A compressed air filter's bowl is carried, shielded from knocks and locked to the head by this guard, which must leave water visible to within 1 mm of its highest level, −39 mm counted from the head's lower edge. The head's 60.9 mm bore has eight equal notches, 27° wide, with ends rounded to 2 mm radius, and cut to 65.1 mm, between ribs whose tops are 4.6 mm up at mid-rib and fall 3 mm per 20° anticlockwise from above and 15° toward the axis, under a 65 mm track with its roof at 10.7; the bowl, 54.6 mm across and ending at −89.5, has a 35° shoulder crossing 59.4 mm diameter at +10, two opposite tabs 5 wide and 3.5 mm deep, and pushes down with 2.8 kN (4.2 on test). An 18.5 mm drain neck with keys 3 wide, reaching 11.5 mm out, enters the floor above a block at −97; 30,000 yearly, 5 to 50 °C.

Eight lugs share 2.8 kN, about 350 N each. They bear on roughly 10 × 1.8 mm of rib with 20 MPa, which glass-filled nylon carries. Each lug is 4.2 mm thick with a 0.8 mm root radius, a pointed nose that finds its way under the track's roof, and a round stop that ends the turn in the notch.

The bowl's 35° seat is cut inside the same rim. Pressure load passes straight from seat to lugs, so the wall below can be opened up. It has eight windows 13 mm wide in four columns. The lower ones end at −39.5 mm, and a shallow line on the front marks the highest water.

The wall is 2.5 mm at the top and thickens to 3.3 mm at the foot. Keyways in the floor hold the drain's neck, and two notches in the rim take the bowl's tabs. The mould parts through the lugs, and four slides form the windows.

The model, in build123d:

```python
"""Guard. Heights count from its underside, 96.5 mm below the head's lower edge; a lug's own count from that edge.
The front lies at -135 degrees, midway between -X and -Y."""

from math import degrees, radians, tan
from build123d import *

PLAY = 0.3  # between moulded pieces
DRAFT = 0.6
LUGS, TWIST, FALL = 8, 20, 3
TRACK_D = 65
NOTCH_D, NOTCH_END_D = 65.1, 4
RAMP_D = 64.9
RAMP_FLANK = 15
RIB_H = 4.6
LUG_ARC, LUG_T, LUG_PLAY, LUG_ROOT_R = 22.7, 4.2, 0.25, 0.8  # the lugs bear with 20 MPa at 10 bar
LUG_NOSE, LUG_LEAD, STOP_H = 1.2, 0.8, 9  # lead-ins at the nose, and the stop at the tail
RIM_H = 10
BAYONET_LEAD, RIB_ANGLE = FALL * 360 / TWIST, 180 / LUGS  # the angle is from a notch's middle to a rib's
NOTCH_R = (NOTCH_D - NOTCH_END_D) / 2
NOTCH_ARC = TWIST - degrees(LUG_PLAY / NOTCH_R)
GUARD_TOP_D, GUARD_FOOT_D, GUARD_H, GUARD_WALL, GUARD_R = 60.4, 58.4, 106.5, 2.5, 5
GUARD_FLAT_D = 29
GUARD_DISH = 1.3
GUARD_FLOOR = 3.3
WINDOW_COLUMNS, WINDOW_ANGLE, WINDOW_W, WINDOWS = 4, 45, 13, [(26.5, 57), (67, 88)]
PARTING_H = GUARD_H - 3.7  # its mould parts through the lugs
LEVEL_H, LEVEL_ARC, LEVEL_W, LEVEL_DEPTH = 57.5, 40, 1, 0.15  # the line of the highest water level
KEY_W, KEY_H, KEY_R = 5, 3.5, 0.8  # the bowl's tabs in the guard's rim
RIM_D = 59.4
RIM_ANGLE = 35
RIM_R = 2.2
NECK_D = 18.5
NECK_KEY_SPAN, NECK_KEY_W = 23, 3  # the neck's two keys lie in the guard's floor, which aims the drain and keeps it from unscrewing


def lean(length, angle=DRAFT):
    return length * tan(radians(angle))


def half_section(*corners):
    """An outline to revolve about Z; a corner is (r, z) or (r, z, fillet radius)."""
    with BuildSketch(Plane.XZ) as outline:
        Polygon(*[corner[:2] for corner in corners], align=None)
        for r, z, radius in (corner for corner in corners if len(corner) == 3):
            fillet(outline.vertices().sort_by_distance((r, z, 0))[0], radius)
    return outline.sketch


def ramp_height(angle):
    """Of a ramp, a rib's sloping top, over the head's lower edge, so many degrees from the middle of its notch."""
    return RIB_H - (angle - RIB_ANGLE) * FALL / TWIST


def on_flank(r):
    """A point of a ramp's section; it falls toward the axis, which centres the guard and holds its rim in."""
    return r, -lean(RAMP_D / 2 - r, RAMP_FLANK)


def along_ramp(section, first, last):
    """A section swept down a ramp from the first angle to the last."""
    path = Edge.make_helix(BAYONET_LEAD, ramp_height(first) - ramp_height(last), NOTCH_R, lefthand=True)
    return Location((0, 0, ramp_height(last)), (0, 0, last)) * Solid.sweep(Plane.XZ * section.face(), path, is_frenet=True)


def guard_form(top_wall=0, foot_wall=0):
    """The guard as a solid cup; less its walls, the room within it."""
    top_r = GUARD_TOP_D / 2 - top_wall
    rim = [(top_r, GUARD_H)] if top_wall else [(top_r, PARTING_H), (top_r - lean(GUARD_H - PARTING_H), GUARD_H)]
    with BuildPart() as form:
        revolve(half_section((0, foot_wall), (GUARD_FLAT_D / 2, foot_wall, 40),
                             (GUARD_FOOT_D / 2 - foot_wall, foot_wall + GUARD_DISH, GUARD_R - foot_wall),
                             *rim, (0, GUARD_H)))
    return form.part


def window_column():
    with BuildPart() as column:
        with BuildSketch(Plane.YZ.offset(GUARD_TOP_D / 2 + 1)):
            for low, high in WINDOWS:
                with Locations((0, (low + high) / 2)):
                    RectangleRounded(WINDOW_W, high - low, 0.6)
        extrude(amount=-2 * GUARD_FLOOR, taper=2)
    return column.part


def guard_lug():
    """A lug as it lies locked in the head: a pointed nose, a body that fits the ramp, and a round stop in the end of the notch."""
    tail, nose = TWIST - NOTCH_ARC / 2, TWIST - NOTCH_ARC / 2 + LUG_ARC
    wall_r, stop_r = GUARD_TOP_D / 2 - lean(RIM_H), NOTCH_END_D / 2 - LUG_PLAY
    tip_r, foot, parting = TRACK_D / 2 - LUG_PLAY, RIM_H - STOP_H, RIM_H + PARTING_H - GUARD_H
    with BuildSketch() as section:
        Polygon((wall_r - 1, -2 * LUG_ROOT_R), (wall_r, -2 * LUG_ROOT_R), on_flank(wall_r), on_flank(tip_r), (tip_r, LUG_T), (wall_r - 1, LUG_T), align=None)
        fillet(section.vertices().sort_by_distance((wall_r, 0, 0))[0], LUG_ROOT_R)
    with BuildPart() as stop:
        revolve(half_section((0, foot), (stop_r - lean(parting - foot), foot, 0.5), (stop_r, parting),
                             (stop_r - lean(RIM_H - parting), RIM_H - LUG_NOSE), (stop_r - LUG_NOSE, RIM_H), (0, RIM_H)))
    with BuildPart() as lug:
        add(along_ramp(section.sketch, tail, nose))
        with BuildSketch(Plane.XZ.rotated((0, 0, nose))), Locations((tip_r - LUG_NOSE, ramp_height(nose) + LUG_T / 2)):
            Rectangle(GUARD_WALL, LUG_T - 2 * LUG_LEAD, align=(Align.MAX, Align.CENTER))
        extrude(amount=NOTCH_R / 2, taper=-45, mode=Mode.INTERSECT)
        split(bisect_by=Plane.XY.offset(RIM_H), keep=Keep.BOTTOM)
        with PolarLocations(NOTCH_R, 1, start_angle=tail):
            add(stop.part, rotation=(0, 0, 180))
    return lug.part


lug = Location((0, 0, GUARD_H - RIM_H)) * guard_lug()
with BuildPart() as guard:
    add(guard_form())
    with PolarLocations(0, LUGS):
        add(lug)
    add(guard_form(GUARD_WALL, GUARD_FLOOR), mode=Mode.SUBTRACT)
    revolve(half_section((0, GUARD_H - lean(RIM_D / 2, RIM_ANGLE)), (RIM_D / 2, GUARD_H), (0, GUARD_H)), mode=Mode.SUBTRACT)
    fillet(guard.edges(Select.LAST).filter_by(GeomType.CIRCLE).sort_by(Axis.Z)[0], RIM_R)
    # hole and keyways for the drain body's neck
    with BuildSketch():
        Circle(NECK_D / 2 + PLAY)
        RectangleRounded(NECK_KEY_SPAN + 2 * PLAY, NECK_KEY_W + 2 * PLAY, 0.8, rotation=-WINDOW_ANGLE)
    extrude(amount=GUARD_FLOOR, mode=Mode.SUBTRACT)
    with PolarLocations(0, WINDOW_COLUMNS):
        add(window_column(), mode=Mode.SUBTRACT)
    # the level line, on the front
    level_r = (GUARD_FOOT_D + (GUARD_TOP_D - GUARD_FOOT_D) * LEVEL_H / PARTING_H) / 2
    groove = half_section((level_r - LEVEL_DEPTH, LEVEL_H), *[(level_r + LEVEL_DEPTH, LEVEL_H + side * LEVEL_W) for side in (-1, 1)])
    revolve(groove.rotate(Axis.Z, -90 - WINDOW_ANGLE - LEVEL_ARC / 2), revolution_arc=LEVEL_ARC, mode=Mode.SUBTRACT)
    # notches for the bowl's tabs
    with BuildSketch(Plane.XZ) as notch, Locations((0, GUARD_H)):
        Trapezoid(KEY_W + 2 * PLAY, KEY_H + PLAY, 93, align=(Align.CENTER, Align.MAX))
        fillet(notch.vertices().group_by(Axis.Y)[0], KEY_R)
    extrude(amount=GUARD_TOP_D, both=True, mode=Mode.SUBTRACT)

result = guard.part
```
